The middle shell of a servo motor holds the stator and joins two end shields. Stations run from its front end.

- Length between the shields: 94 mm. Each has a 79.96 mm spigot, 6 mm long, with an O-ring.
- Four M4 screws enter each end at (24.5, 38) and its three quarter turns, up to 12.5 mm deep.
- Stator: 80.1 mm across, from 7 to 71 mm, peak torque 12 N m. It must stay tight when hot and carry its heat outward.
- The stator arrives wired, with a 74 mm ring board that ends up behind it, at 76.5 mm. A 3 mm pin on a 38 mm radius, at the top, stands 3 mm out of its rear face and sets its angle.
- Four M6 screws with 10 mm heads, on a 100 mm circle at 45°, are driven in along the outside.

Volume: 3,000 a year.

The outside is the same from end to end, so the housing is sawn from a 6063-T6 extrusion. It is a cross, 90 mm over its crowned ends. The arms are 60 mm wide, which lets the 10 mm screw heads pass with 0.36 mm to spare.

The bore is 80 mm, 0.1 mm smaller than the stator. Heated to 150 °C it grows by 80 × 23×10⁻⁶ × 130 = 0.24 mm and drops over the stator. Cold, it grips all round. When both are 80 K warmer, aluminium has outgrown steel by 0.07 mm; the 0.03 mm left must be tested.

A 75 mm shoulder from 71 to 74 mm stops the stator at its place. The 74 mm board passes through it, and a 3.2 mm notch at the top receives the pin. Both sides of the shoulder are bored in one chucking, so the shields line up.

The M4 threads, 14 mm deep, lie 3 mm outside the bore.

CAD program (CadQuery, mm):

```python
"""Stator housing."""

from math import sqrt
import cadquery as cq


def pinwheel(x, y):
    return [(x, y), (-y, x), (-x, -y), (y, -x)]


PITCH = {2.5: 0.45, 3: 0.5, 4: 0.7, 5: 0.8, 6: 1, 8: 1.25}
TAP_DRILL = {2.5: 2.05, 3: 2.5, 4: 3.3, 5: 4.2, 6: 5, 8: 6.8}
DOWEL_PLAY = 0.2
LEAD_IN = 1
PILOT_D = 80
NECK_L = 8
MOTOR_PLATE_T = 11
MOTOR_AT = MOTOR_PLATE_T - NECK_L  # flange face
CROWN, CROWN_R, HOUSING_ARM, ARM_R = 45, 240, 30, 2  # the motor screws' heads pass along the housing
FRONT_SHIELD_L = 22
STATOR_HOUSING_L = 94
HOUSING_AT = MOTOR_AT + FRONT_SHIELD_L
TIES = pinwheel(24.5, 38)
TIE_THREAD_L = 14
STACK_AT = 32
STACK_L = 64
SHOULDER_D = 75
SHOULDER_L = 3
STATOR_DOWEL_D = 3
STATOR_DOWEL_R = 38


def boss(diameter, z0, z1, at=((0, 0),)):
    return cq.Workplane("XY", origin=(0, 0, z0)).pushPoints(at).circle(diameter / 2).extrude(z1 - z0)


def drill_depth(size, thread):
    return thread + 3 * PITCH[size]


def tapped(part, size, thread, z, at, way=-1):
    """Blind tapped holes that start at height z and run down (or up, for way = 1)."""
    part = part.cut(boss(size, *sorted((z, z + way * thread)), at))
    return part.cut(boss(TAP_DRILL[size], *sorted((z, z + way * drill_depth(size, thread))), at))


def motor_section(arm, crown=CROWN):
    """A cross with crowned ends; its notches clear the flange screws."""
    tip = crown - CROWN_R + sqrt(CROWN_R**2 - arm**2)
    section = cq.Workplane("XY").moveTo(tip, -arm)
    for middle, end, notch, onward in zip(*(pinwheel(*p) for p in ((crown, 0), (tip, arm), (arm, arm), (arm, tip)))):
        section = section.threePointArc(middle, end).lineTo(*notch).lineTo(*onward)
    return section.close()


notch_w = STATOR_DOWEL_D + DOWEL_PLAY
dowel_notch = (
    cq.Workplane("XY")
    .center(0, STATOR_DOWEL_R - notch_w / 2)
    .slot2D(2 * notch_w, notch_w, 90)
    .extrude(STATOR_HOUSING_L)
)

shoulder_z = STACK_AT + STACK_L - HOUSING_AT
housing = (
    motor_section(HOUSING_ARM)
    .extrude(STATOR_HOUSING_L)
    .edges("|Z")
    .fillet(ARM_R)
    .cut(boss(SHOULDER_D, 0, STATOR_HOUSING_L))
    .cut(dowel_notch)
    .cut(boss(PILOT_D, 0, shoulder_z))
    .cut(boss(PILOT_D, shoulder_z + SHOULDER_L, STATOR_HOUSING_L))
)
housing = (
    housing.faces("<Z or >Z")
    .edges("%CIRCLE")
    .filter(lambda e: abs(2 * e.radius() - PILOT_D) < 0.001)
    .chamfer(LEAD_IN)
)
housing = tapped(housing, 4, TIE_THREAD_L, 0, TIES, 1)
housing = tapped(housing, 4, TIE_THREAD_L, STATOR_HOUSING_L, TIES)

result = housing
```
